Inside the column of a palletizing robot, two rope sheaves carry a 100 kg counterweight, and this part hangs their common axle under the top plate. Take the axle's centre as datum. The plate's underside is 85 mm above it, with two clearance holes for M10 screws 28 mm apart along the axle's direction. The axle is 25 mm in diameter, doesn't turn, and must not slide. The sheaves' inner faces stand 41 mm to either side, and the counterweight rises to 150 mm below the datum. With the lift accelerating at 4 m/s², the sheaves pull down with 2.8 kN together, or with all of it on one side if the other rope goes slack. 120 a year, in a dry, closed space.

A plain block does this, so I saw it from 50.8 mm square S235 bar, 125 mm long, and blacken it. It leaves 15.6 mm to each sheave.

The axle's hole is reamed to 25 mm right through, which gives the axle 50.8 mm of support. Beside the hole 25.8 x 50.8 mm of steel remains, so 2.8 kN makes about 2 MPa, or about 15 MPa at the edge if it all hangs on one sheave, 52 mm off centre, and bends the block too. S235 this thick yields at 215 MPa. The bar's size comes from the screws and the axle's support, not from stress.

Two M10 threads, 20 mm deep, enter the top face 28 mm apart. If one rope goes slack, the full 2.8 kN acts 52 mm off centre and tips the block with 146 N m; over 28 mm that is 5.2 kN on a screw, besides its 1.4 kN share of the pull, which M10 carries easily. An M8 thread from one side reaches the axle's hole, for a set screw that keeps the axle from turning and sliding. The block ends 40 mm below the axle's centre, well above the counterweight.

The part in build123d (millimetres):

```python
"""Sheave hanger."""

import math
from collections import namedtuple
from build123d import *

T19 = 19.05
MAST_TOP = 3180
HEAD_Z = MAST_TOP - T19
SHEAVE_Z = 3076
AXLE = 25
HANGER, HANGER_LENGTH, HANGER_SCREWS = 50.8, 125, 28
PITCH = {4: 0.7, 5: 0.8, 6: 1, 8: 1.25, 10: 1.5, 12: 1.75, 16: 2, 20: 2.5}
X, Y, Z = Vector(1, 0, 0), Vector(0, 1, 0), Vector(0, 0, 1)
CUT = Mode.SUBTRACT
SIDES = (1, -1)
Bore = namedtuple("Bore", "kind d at along depth blind pitch sink")


def tapped(d, points, depth, along=-Z, blind=False, pitch=None):
    return [Bore("tap", d, Vector(p), along, depth, blind, pitch or PITCH[d], None) for p in points]


def reamed(d, points, depth, along=-Z, blind=False):
    return [Bore("ream", d, Vector(p), along, depth, blind, None, None) for p in points]


def mouth(hole):
    return Location(Plane(hole.at, z_dir=-hole.along))


def pilot(hole):
    """Diameter and depth of the drill that goes before a tap or a reamer."""
    if hole.kind == "tap":
        core = hole.d - hole.pitch + 0.01
        return round(core, 1) if core < 13 else round(2 * core) / 2, hole.depth + 3 * hole.pitch
    return round(hole.d - 0.3, 1) if hole.d < 13 else round(2 * hole.d) / 2 - 0.5, hole.depth + 2


def profile(*points, plane=Plane.XZ):
    with BuildSketch(plane) as sketch:
        Polygon(*points, align=None)
    return sketch.sketch


def cutter(hole):
    r, points = hole.d / 2, [(0, 0)]
    points += [(hole.sink[0] / 2, 0), (hole.sink[0] / 2, -hole.sink[1]), (r, -hole.sink[1])] if hole.sink else [(r, 0)]
    points += [(r, -hole.depth)]
    if hole.blind:
        d, depth = pilot(hole)
        points += [(d / 2, -hole.depth), (d / 2, -depth), (0, -depth - d / 2 / math.tan(math.radians(59)))]
    else:
        points += [(0, -hole.depth)]
    return mouth(hole) * Solid.revolve(profile(*points).face(), 360, Axis.Z)


def bore(holes):
    """Cuts a list of holes in the part that is being built."""
    add([cutter(hole) for hole in holes], mode=CUT)


def slab(xs, ys, zs, mode=Mode.ADD):
    with Locations((sum(xs) / 2, sum(ys) / 2, sum(zs) / 2)):
        Box(*(abs(b - a) for a, b in (xs, ys, zs)), mode=mode)


def span(size, middle=0):
    return (middle - size / 2, middle + size / 2)


HANGER_TOP = HEAD_Z - SHEAVE_Z
HANGER_TAPS = tapped(10, [(0, side * HANGER_SCREWS / 2, HANGER_TOP) for side in SIDES], 20, blind=True)
HANGER_GRUB = tapped(8, [(HANGER / 2, 0, 0)], HANGER / 2, -X)
HANGER_HOLES = reamed(AXLE, [(0, HANGER / 2, 0)], HANGER, -Y) + HANGER_TAPS + HANGER_GRUB

with BuildPart() as hanger:
    slab(span(HANGER), span(HANGER), (HANGER_TOP - HANGER_LENGTH, HANGER_TOP))
    bore(HANGER_HOLES)

result = hanger.part
```
